Two of these, on opposite sides of a honey press, hold down the crossbar through which its screw pushes.

Heights are from the tray's floor, radii from the press's axis:
- The basket is 120 mm in outside radius. Around its top runs an 8 mm round bead, centred at radius 122 and height 279.5.
- The crossbar is 55 wide and 22 high, with 4 mm corner radii. It lies on the bead, slides in lengthwise, and needs 8 mm of free lift before it is stopped. It must not turn with the screw.
- The part can be welded to the tray and to the basket's plain top 30 mm.
- Each one holds 2 kN, and 2.75 kN when the user overdoes it.
- Washed often, no coating.
- 6,000 a year.

An inverted U of 6 mm rod does it: each leg takes 1 kN, or 35 MPa. The legs stand 57 mm apart inside, 2 mm more than the bar, so it slides but can't turn.

They lie against the basket for welding and must swerve 6.2 mm round the bead. Left free, that kink would see 1,375 × 6.2 / 21.2 = 402 MPa in bending when the user overdoes it. I let it bear on the bead, which brings it down to 215 MPa, and use bright drawn 304, which yields at 350 MPa where annealed rod gives 207. The kink isn't welded, as heat would undo the drawing.

The top bends have an inside radius of 7 mm. The bar's 4 mm corners seat in them before its flat top reaches the crown, so the load stays close to the legs. All eight bends share one radius, so the wire bender needs a single tool.

The model, in FreeCAD:

```python
"""Loop.

The origin is on the tray's floor, midway between the feet, 118.9 mm from the press's axis; X points outward.
The constants that end in _Z are heights from the table under the press.
"""

from math import cos, radians, sin, sqrt, tan
import FreeCAD as App
import Part
from FreeCAD import Vector

SHEET = 2  # thickness of the tray's floor
LEG_H = 150  # the press's stand, under the tray
FLOOR_Z = LEG_H + SHEET
BASKET_R, BASKET_H = 120, 276
RIM_D, RIM_R = 8, 122
RIM_Z = FLOOR_Z + BASKET_H + sqrt((RIM_D / 2) ** 2 - (RIM_R - BASKET_R) ** 2)
BAR_H = 22
BAR_LIFT = 8
BAR_W = 55
BAR_CORNER = 4
BAR_Z = RIM_Z + RIM_D / 2
LOOP_D, LOOP_BEND, KINK_ANGLE = 6, 10, 30
BAR_PLAY = 2
LOOP_HALF = (BAR_W + BAR_PLAY + LOOP_D) / 2
LOOP_X = sqrt((BASKET_R + LOOP_D / 2) ** 2 - LOOP_HALF**2)
KINK = sqrt((RIM_R + (RIM_D + LOOP_D) / 2) ** 2 - LOOP_HALF**2) - LOOP_X
NEST = LOOP_BEND - LOOP_D / 2 - BAR_CORNER
CROWN_Z = BAR_Z + BAR_H + BAR_LIFT + NEST - sqrt(NEST**2 - (NEST - BAR_PLAY / 2) ** 2) + LOOP_D / 2


def loop_corners():
    """The corners of a loop's centre line, from one foot over the crown to the other."""
    out = KINK + LOOP_BEND * (1 / cos(radians(KINK_ANGLE)) - 1)
    run, kink_z = out / tan(radians(KINK_ANGLE)), RIM_Z - FLOOR_Z
    side = [(0, 0), (0, kink_z - run), (out, kink_z), (0, kink_z + run), (0, CROWN_Z - FLOOR_Z)]
    return [Vector(x, -LOOP_HALF, z) for x, z in side] + [Vector(x, LOOP_HALF, z) for x, z in reversed(side)]


def rounded_wire(points, radius):
    """An open wire through the points, with its corners rounded to the radius."""
    edges = []
    start = points[0]
    for before, corner, after in zip(points, points[1:], points[2:]):
        back = (before - corner).normalize()
        ahead = (after - corner).normalize()
        half = back.getAngle(ahead) / 2
        bend_start = corner + back * (radius / tan(half))
        bend_mid = corner + (back + ahead).normalize() * (radius / sin(half) - radius)
        bend_end = corner + ahead * (radius / tan(half))
        edges.append(Part.LineSegment(start, bend_start).toShape())
        edges.append(Part.Arc(bend_start, bend_mid, bend_end).toShape())
        start = bend_end
    edges.append(Part.LineSegment(start, points[-1]).toShape())
    return Part.Wire(edges)


path = rounded_wire(loop_corners(), LOOP_BEND)
profile = Part.Wire(Part.makeCircle(LOOP_D / 2, Vector(0, -LOOP_HALF, 0)))

result = path.makePipeShell([profile], True, False)
Part.show(result)
```
